- Carries one rotor of a small flying toy: it holds the motor and both shaft bearings, and fixes their centres.
- Datum: rotor axis, z from the body's seam, +x outboard.
- Motor: 8 mm can, 16 mm long, shaft down, axis at x −9.05, lower face at z 5.7. Its leads leave at the top and must get down into the body on the inboard side.
- Two bronze bushes, 4 mm outside and 2 mm long: outer faces at z 6.1 and 23.7. A 1.95 mm shaft passes through.
- The gear below reaches z 5.8 at its hub at rest; lift raises it against the lower bush.
- Body: two 3.6 mm posts at (−17.2, ±3.9), tops at z 6.3; and a gap from z 6.3 to 8.0 at x 7.15 to 8.2, y ±3.7 to ±5.3.
- The propeller's hub turns above z 27. Between it and the upper bush turns the shaft's collar, 4.8 mm across, which rests on that bush.
- Loads: 0.5 N lift, 5.2 mN·m, and falls onto the propeller hub.
- The motor needs cooling air. 800,000 a year.

Falls and oily bushes decide the material: nylon springs back and bears oil. It grows with damp, so the moulding takes up its moisture before anything is pressed in.

Motor seat and lower bush seat are cored from the same mould half, which holds the 9.05 mm gear centre. The bush seats are 3.92 mm for a 4 mm bush. The lower bush goes in from below against a shoulder, so lift presses it home.

The can slides in from below, gripped by five crush ribs 7.85 mm across, and stops against a ledge at the top. A channel on the inboard side takes the leads down.

Four slots and two side ports in the cup let air reach the can. Two slides form the ports together with the tower's window, whose corners are rounded at 0.9 mm. The tower is hollow between six ribs, which keeps its walls thin.

At the foot, two ears nest 0.6 mm over the posts and take a screw each. A toe in the body's gap holds the outboard end without a third screw.

CAD program (FreeCAD, mm):

```python
"""Rotor pod. Nylon, which bears the bushes' oil and springs back from a crash. It takes up its moisture before bushes and motor are pressed in.

Pod, motor and shaft are changed as one spare part."""

import math
import FreeCAD as App
import Part
from FreeCAD import Vector

DRAFT = 1.0
HEAD_D = 3.2
CLEAR_D = 1.9
BOSS_D = 3.6
NEST = 0.6  # depth to which a boss nests in its mate
MODULE = 0.3
CENTRE_PLAY = 0.05
ROTOR_PINION, ROTOR_GEAR = 10, 50
GRIP = 0.05
CUP_CRUSH = 0.15  # of the ribs that grip a rotor motor's can, as moulded: the nylon cup grows with damp and heat
MOTOR_X = -(MODULE * (ROTOR_PINION + ROTOR_GEAR) / 2 + CENTRE_PLAY)
ROTOR_MOTOR = (8, 16, 1, 4.3)  # can, length, shaft and its stand-out
POD_Z, MOTOR_Z, CUP_X, CUP_D, CUP_ROOF, CUP_TOP = 6.3, 5.7, -10, 11.8, 24.2, 25
TOWER_D, WINDOW_Z, WINDOW_H, RING_D, RING_TOP = 7.4, 17.5, 3, 6.2, 23.5
CUP_SLOTS, CUP_SLOT_W, CUP_SLOT_Z = {48: 4.7, 124: 5.05}, 2.5, 13.2  # on each side: angle, and nearest reach to the motor's axis
WINDOW_X, WINDOW_R, TOWER_RIBS = -3.3, 0.9, 6
PORT_X, PORT_W, PORT_Z = -6.4, 1.7, (13.8, 18.8)  # the motor shows through the outboard slots, under a band that ties the cup together
LEAD_X, LEAD_SLOT_W = -13.85, 2  # channel for the motor's leads
EAR_X, EAR_Y, EAR_R, EAR_SEAT, EAR_TOP = -17.2, 3.9, 2.7, 7.3, 8.3
TOE_X, TOE_Y, TOE_TOP = (7.15, 8.2), (3.7, 5.3), 7.9  # the shells hold the pod's outboard toe here
BUSH_D, BUSH_L, BUSH_PROUD, BUSH_GRIP = 4, 2, 0.2, 0.08


def lean(height, draft=DRAFT):
    return abs(height) * math.tan(math.radians(draft))


def post(at, d, z0, z1, draft=DRAFT):
    """A round post or hole, d across at z0, that grows by its draft toward z1."""
    base, axis = Vector(at[0], at[1], z0), Vector(0, 0, z1 - z0)
    if not draft:
        return Part.makeCylinder(d / 2, abs(z1 - z0), base, axis)
    return Part.makeCone(d / 2, d / 2 + lean(z1 - z0, draft), abs(z1 - z0), base, axis)


def polygon(points):
    """A closed wire through the points."""
    points = [Vector(*p) for p in points]
    return Part.makePolygon(points + points[:1])


def block(xs, ys, z0, z1, draft=DRAFT):
    """A block or pocket, xs by ys at z0, that grows by its draft toward z1."""
    (x0, x1), (y0, y1) = sorted(xs), sorted(ys)
    rims = [polygon([(x0 - g, y0 - g, z), (x1 + g, y0 - g, z), (x1 + g, y1 + g, z), (x0 - g, y1 + g, z)]) for z, g in ((z0, 0), (z1, lean(z1 - z0, draft)))]
    return Part.makeLoft(rims, True, True)


def about(middle, size):
    return middle - size / 2, middle + size / 2


def turned(outline):
    """The solid that an (r, z) outline sweeps about z."""
    face = Part.Face(polygon([(r, 0, z) for r, z in outline]))
    return face.revolve(Vector(0, 0, 0), Vector(0, 0, 1), 360)


def pod_outline(z, grow=0):
    """Cup and tower, joined by a hollow round on each side."""
    cup, tower, r = CUP_D / 2 + grow, TOWER_D / 2 + grow, 2 - grow
    neck_y = tower + r
    neck_x = CUP_X + math.sqrt((cup + r) ** 2 - neck_y ** 2)
    share = cup / (cup + r)
    middle = (math.atan2(-neck_y, CUP_X - neck_x) - math.pi / 2) / 2

    def hip(side):
        return Vector(CUP_X + share * (neck_x - CUP_X), side * share * neck_y, z)

    def hollow(side):
        return Vector(neck_x + r * math.cos(middle), side * (neck_y + r * math.sin(middle)), z)

    def neck(side):
        return Vector(neck_x, side * tower, z)

    curves = [
        Part.Arc(Vector(0, -tower, z), Vector(tower, 0, z), Vector(0, tower, z)),
        Part.LineSegment(Vector(0, tower, z), neck(1)),
        Part.Arc(neck(1), hollow(1), hip(1)),
        Part.Arc(hip(1), Vector(CUP_X - cup, 0, z), hip(-1)),
        Part.Arc(hip(-1), hollow(-1), neck(-1)),
        Part.LineSegment(neck(-1), Vector(0, -tower, z)),
    ]
    return Part.Wire([c.toShape() for c in curves])


def rounded(xs, zs, r, y, grow=0):
    """A rectangle with round corners, upright at y, grown on all sides."""
    (x0, x1), (z0, z1) = xs, zs
    corners = []
    for x, z, start in ((x1 - r, z1 - r, 0), (x0 + r, z1 - r, 90), (x0 + r, z0 + r, 180), (x1 - r, z0 + r, 270)):
        angles = [math.radians(start + a) for a in (0, 45, 90)]
        corners.append([Vector(x + (r + grow) * math.cos(a), y, z + (r + grow) * math.sin(a)) for a in angles])
    edges = []
    for corner, following in zip(corners, corners[1:] + corners[:1]):
        edges.append(Part.Arc(*corner).toShape())
        edges.append(Part.LineSegment(corner[2], following[0]).toShape())
    return Part.Wire(edges)


def pod_windows(side):
    """Half of the tower's window, and the port in the cup beside it, which one slide forms."""
    windows = []
    for xs, zs, r, start in (((WINDOW_X, 6), (WINDOW_Z, WINDOW_Z + WINDOW_H), WINDOW_R, 0), (about(PORT_X, PORT_W), PORT_Z, 0.6, 1.5)):
        rims = [rounded(xs, zs, r, side * start), rounded(xs, zs, r, side * CUP_D, lean(CUP_D - start))]
        windows.append(Part.makeLoft(rims, True, True))
    return windows


def pod_bores():
    """The motor's seat with the channel for its leads, and the lower bush's seat with the shaft's passage."""
    can, length, *_ = ROTOR_MOTOR
    top, seat, bush = MOTOR_Z + length, can / 2 - GRIP / 2, (BUSH_D - BUSH_GRIP) / 2
    shoulder = POD_Z - BUSH_PROUD + BUSH_L
    bore = [(0, POD_Z), (seat + 0.3, POD_Z), (seat + 0.12, top - 2.8), (seat, top - 2.5), (seat, top)]
    cup = turned([*bore, (seat - 0.8, top), (seat - 0.9, CUP_ROOF), (0, CUP_ROOF)])
    # Crush ribs centre the can in the drafted bore
    rib = turned([(0, POD_Z), (0.3, POD_Z), (0.6, POD_Z + 0.8), (0.75, top - 3), (0.75, top), (0, top)])
    rib = rib.translated(Vector((can - CUP_CRUSH) / 2 + 0.75, 0, 0))
    cup = cup.cut([rib.rotated(Vector(0, 0, 0), Vector(0, 0, 1), a) for a in (0, 83, -83, 152, -152)])
    cup = cup.translated(Vector(MOTOR_X, 0, 0))
    leads = block((LEAD_X - 0.5, MOTOR_X - 0.5), about(0, LEAD_SLOT_W), CUP_ROOF, POD_Z, 0.6)
    passage = turned([(0, POD_Z), (bush + 0.25, POD_Z), (bush, POD_Z + 0.3), (bush, shoulder), (1.7, shoulder), (1.55, WINDOW_Z + 0.5), (0, WINDOW_Z + 0.5)])
    # The tower is hollow, between ribs that carry the bush
    hollow = Part.makeCone(TOWER_D / 2 - 0.85, TOWER_D / 2 - 1.05, WINDOW_Z + 0.5 - POD_Z, Vector(0, 0, POD_Z))
    web = block((0, TOWER_D), about(0, 0.75), POD_Z, WINDOW_Z + 0.5, 0.6)
    hollow = hollow.cut([web.rotated(Vector(0, 0, 0), Vector(0, 0, 1), k * 360 / TOWER_RIBS) for k in range(TOWER_RIBS)])
    return [cup, leads, passage, hollow]


def cup_slot(reach):
    """A slot with a round bottom, which ends in a round notch in the cup's roof."""
    r = CUP_SLOT_W / 2 - lean(CUP_TOP - CUP_SLOT_Z)
    slot = block((reach, 8), about(0, 2 * r), CUP_SLOT_Z, CUP_TOP + 0.1)
    slot = slot.makeFillet(r - 0.2, [e for e in slot.Edges if e.CenterOfMass.z < CUP_SLOT_Z + 0.01 and e.BoundBox.XLength > 1])
    z, w = MOTOR_Z + ROTOR_MOTOR[1] + 0.9, (CUP_SLOT_W + 0.1) / 2
    x0, x1 = about(5.4, 6)
    end = Part.Arc(Vector(x0 + w, w, z), Vector(x0, 0, z), Vector(x0 + w, -w, z)).toShape()
    sides = Part.makePolygon([Vector(x0 + w, -w, z), Vector(x1, -w, z), Vector(x1, w, z), Vector(x0 + w, w, z)])
    notch = Part.Face(Part.Wire([end, *sides.Edges])).extrude(Vector(0, 0, 3))
    return slot.fuse(notch).removeSplitter()


seat = RING_TOP + BUSH_PROUD - BUSH_L
pod = Part.makeLoft([pod_outline(z, -lean(z - POD_Z)) for z in (POD_Z, CUP_TOP)], True, True)
pod = pod.makeFillet(0.7, [e for e in pod.Edges if e.CenterOfMass.z > CUP_TOP - 0.01])
pod = pod.cut(block((-2.7, 10), (-5, 5), WINDOW_Z + 1, CUP_TOP + 1))

# the upper bearing's ring, which widens toward its root
ring = post((0, 0), RING_D - 2 * lean(RING_TOP - WINDOW_Z - 1), RING_TOP, WINDOW_Z + 1)
# Its arm to the cup ends inside the ring
slope = (TOWER_D / 2 - 0.3 - RING_D / 2) / WINDOW_X
rims = []
for z in (WINDOW_Z + 1, RING_TOP):
    y0, y1 = (RING_D / 2 + slope * x - lean(z - WINDOW_Z - 1) * math.hypot(1, slope) for x in (WINDOW_X, 0.3))
    rims.append(polygon([(WINDOW_X, -y0, z), (0.3, -y1, z), (0.3, y1, z), (WINDOW_X, y0, z)]))
arm = Part.makeLoft(rims, True, True)

# Foot, which nests on two posts of the lower shell
run, fall = CUP_X - EAR_X, EAR_Y + EAR_R - (CUP_D / 2 - 0.5)
part_way = 2 * EAR_R * fall / (run ** 2 + fall ** 2)  # where the straight flank leaves the ear's round
flank_x, flank_y = EAR_X + part_way * run, EAR_Y + EAR_R - part_way * fall
ear_1 = Part.Arc(Vector(EAR_X - EAR_R, EAR_Y, POD_Z), Vector(EAR_X, EAR_Y + EAR_R, POD_Z), Vector(flank_x, flank_y, POD_Z))
ear_2 = Part.Arc(Vector(flank_x, -flank_y, POD_Z), Vector(EAR_X, -EAR_Y - EAR_R, POD_Z), Vector(EAR_X - EAR_R, -EAR_Y, POD_Z))
flanks = Part.makePolygon([
    Vector(flank_x, flank_y, POD_Z),
    Vector(CUP_X, CUP_D / 2 - 0.5, POD_Z),
    Vector(CUP_X, -CUP_D / 2 + 0.5, POD_Z),
    Vector(flank_x, -flank_y, POD_Z),
])
back = Part.LineSegment(Vector(EAR_X - EAR_R, -EAR_Y, POD_Z), Vector(EAR_X - EAR_R, EAR_Y, POD_Z))
foot = Part.Face(Part.Wire([ear_1.toShape(), *flanks.Edges, ear_2.toShape(), back.toShape()]))
foot = foot.extrude(Vector(0, 0, EAR_TOP - POD_Z))

toe = Part.Face(polygon([(0, -TOWER_D / 2 + 0.3, POD_Z), (TOE_X[1], -TOE_Y[1], POD_Z), (TOE_X[1], TOE_Y[1], POD_Z), (0, TOWER_D / 2 - 0.3, POD_Z)]))
toe = toe.extrude(Vector(0, 0, TOE_TOP - POD_Z))
toe = toe.makeFillet(0.4, [e for e in toe.Edges if e.CenterOfMass.x > TOE_X[1] - 0.01 and e.BoundBox.ZLength > 1])

posts, holes = [], []
for y in (EAR_Y, -EAR_Y):
    posts.append(post((EAR_X, y), 2 * EAR_R - 0.1, POD_Z - NEST, POD_Z, 0))
    holes += [post((EAR_X, y), BOSS_D + 0.15, POD_Z, POD_Z - NEST, 8), post((EAR_X, y), CLEAR_D, POD_Z, EAR_SEAT, 0)]
    holes.append(post((EAR_X, y), HEAD_D + 0.3, EAR_SEAT, EAR_TOP))
pod = pod.fuse([ring, arm, foot, toe, *posts]).removeSplitter()
pod = pod.cut(holes)
pod = pod.cut([*pod_windows(1), *pod_windows(-1), *pod_bores()])
slots = []
for angle, reach in CUP_SLOTS.items():
    for s in (1, -1):
        place = App.Placement(Vector(MOTOR_X, 0, 0), App.Rotation(Vector(0, 0, 1), s * angle))
        slots.append(cup_slot(reach).transformed(place.toMatrix()))
pod = pod.cut(slots)
bush = (BUSH_D - BUSH_GRIP) / 2
bore = [(0, WINDOW_Z + 1), (1.5, WINDOW_Z + 1), (1.5, seat), (bush, seat), (bush, RING_TOP - 0.3), (bush + 0.2, RING_TOP), (0, RING_TOP)]
pod = pod.cut(turned(bore))

result = pod.removeSplitter()
Part.show(result)
```
